Where a corrugated conduit leaves the moving ram of a screw fastening robot, a screw hose and loose cables need something to be tied to on both sides. The stay stands on a flat steel bracket, round the conduit's M36 fitting. The fitting's thread passes through stay and bracket, and its 47 mm flange clamps both. Above the flange, a socket 48 mm across turns with the conduit, up to 52 mm above the stay's upper face, and must never be touched. A hose that snags may pull on a tie with 150 N, in any direction, near the top. It is a dry place, and 300 robots are built a year.

The fitting already clamps whatever lies under it, so the stay needs no screws of its own: a 48 mm disc with a 36.5 mm hole goes under the flange. Two posts rise from it, one on each side.

I cut it by laser from 3 mm sheet and bend it four times, the end lips before the posts. The posts are 54 mm apart inside, which leaves 3 mm beside the turning socket. The bends begin 24 mm from the centre, so the flange still rests on flat sheet. At 54 mm the posts are about as high as the socket. Lips of 12 mm turn outward, so that a tie cannot slip off upward.

A post is 18 mm wide. With 150 N at about 48 mm it bends under 7.2 N m, and its section of 27 mm³ sees 267 MPa. That is too much for S235, so I choose S355. Tumbling rounds the edges for the ties, and zinc protects them.

The part in CadQuery (millimetres):

```python
"""Conduit stay. Two posts beside the conduit's foot, to which hose and cables can be tied."""

import cadquery as cq

GLAND_HOLE = 36.5
STAY = (60, 54, 3)

w, h, t = STAY
stay = (
    cq.Workplane("XZ")
    .polyline([
        (-w / 2 - 12, h - t), (-w / 2, h - t), (-w / 2, 0),
        (w / 2, 0), (w / 2, h - t), (w / 2 + 12, h - t),
        (w / 2 + 12, h), (w / 2 - t, h), (w / 2 - t, t),
        (-w / 2 + t, t), (-w / 2 + t, h), (-w / 2 - 12, h),
    ])
    .close()
    .extrude(9, both=True)
)

# Bends have the inside radius t
stay = (
    stay.edges("|Y")
    .filter(lambda e: abs(e.Center().x) < w / 2 + 1 and 1 < e.Center().z < h - 1)
    .fillet(t)
)
stay = (
    stay.edges("|Y")
    .filter(lambda e: abs(e.Center().x) < w / 2 + 1 and (e.Center().z < 0.01 or e.Center().z > h - 0.01))
    .fillet(2 * t)
)

stay = stay.union(cq.Workplane("XY").circle(48 / 2).extrude(t))
stay = stay.cut(cq.Workplane("XY").circle(GLAND_HOLE / 2).extrude(t))

result = stay
```
